A spring is wanted that holds a toy robot's arm in its pose and lets it click round when forced, at no less than 25 mN·m and well under 150. It sits on the flat face of a crank that has a 1.6 mm peg 11.2 mm from the shoulder axis, in a slot 3.8 mm wide between walls that start 10 mm from the axis, and it acts on a nylon wheel with 20 teeth between radii of 7.05 and 7.5 mm, whose flange lies 3 mm from the crank's face. Two go into each robot, 400,000 a year, and they work dry at room temperature through thousands of clicks.

The room is a narrow ring round the wheel, so the spring is a C, fixed in its middle, with a nose at each end. The noses stand opposite each other, so their spring forces cancel and do not push the wheel sideways; only the torque does.

The C has an inner radius of 8 mm and is 1.6 mm thick and 2.7 mm wide, which leaves 0.3 mm to the flange. The noses reach in to 6.95 mm, 0.1 mm past the tooth roots, so they have no play in the teeth. At a click each is lifted 0.55 mm. Over about 78° of free arc that takes some 3.5 N and strains the plastic by about 1 %. The wheel should then slip at roughly 30 to 50 mN·m, to be tested.

Acetal springs back from such strain where ABS would creep and craze. It is injection moulded flat. The eye is 3.6 mm wide with a 1.74 mm hole. It has 0.07 mm of play a side on the peg and 0.1 mm in the slot, so the peg takes the torque and the slot's walls only back it up. At 50 mN·m that is 4.5 N, which bends the peg to some 15 MPa; the crank is of acetal too, and bears it. The play lets the arm swing freely by about 0.36° each way, 0.6 mm at 100 mm from the axis.

CAD program (build123d, mm):

```python
"""Detent blade. The z axis is the shoulder axis: the crank's face lies at z = -20.7, the wheel's flange at z = -23.7, and the peg toward -y."""

import math
from functools import cache
from build123d import *

ARM_CRANK_U = -20.7
DETENT_U = -23.7
DETENT_ROOT = 7.05
BLADE_R, BLADE_T, BLADE_U = 8, 1.6, DETENT_U + 0.3
BLADE_PEG_R = 11.2


def polar(radius, degrees):
    return radius * math.cos(math.radians(degrees)), radius * math.sin(math.radians(degrees))


def sector(r0, r1, a0, a1):
    middle = (a0 + a1) / 2
    arcs = [Edge.make_three_point_arc(polar(r, a0), polar(r, middle), polar(r, a1)) for r in (r0, r1)]
    return Face(Wire([*arcs, *(Edge.make_line(polar(r0, a), polar(r1, a)) for a in (a0, a1))]))


@cache
def make_detent_blade():
    with BuildPart() as blade:
        with BuildSketch(Plane.XY.offset(BLADE_U)):
            add(sector(BLADE_R, BLADE_R + BLADE_T, -190, 10))
            with Locations((0, 0.9 - BLADE_PEG_R)):
                SlotCenterToCenter(1.8, 3.6, rotation=90)
            Circle(BLADE_R, mode=Mode.SUBTRACT)
            with Locations((0, -BLADE_PEG_R)):
                Circle(0.87, mode=Mode.SUBTRACT)
            with PolarLocations(0, 2):
                Polygon((DETENT_ROOT - 0.1, -0.15), (BLADE_R + 0.2, -1.3), (BLADE_R + 0.2, 1.3), (DETENT_ROOT - 0.1, 0.15), align=None)
        extrude(amount=ARM_CRANK_U - BLADE_U)
    return blade.part


result = make_detent_blade()
```
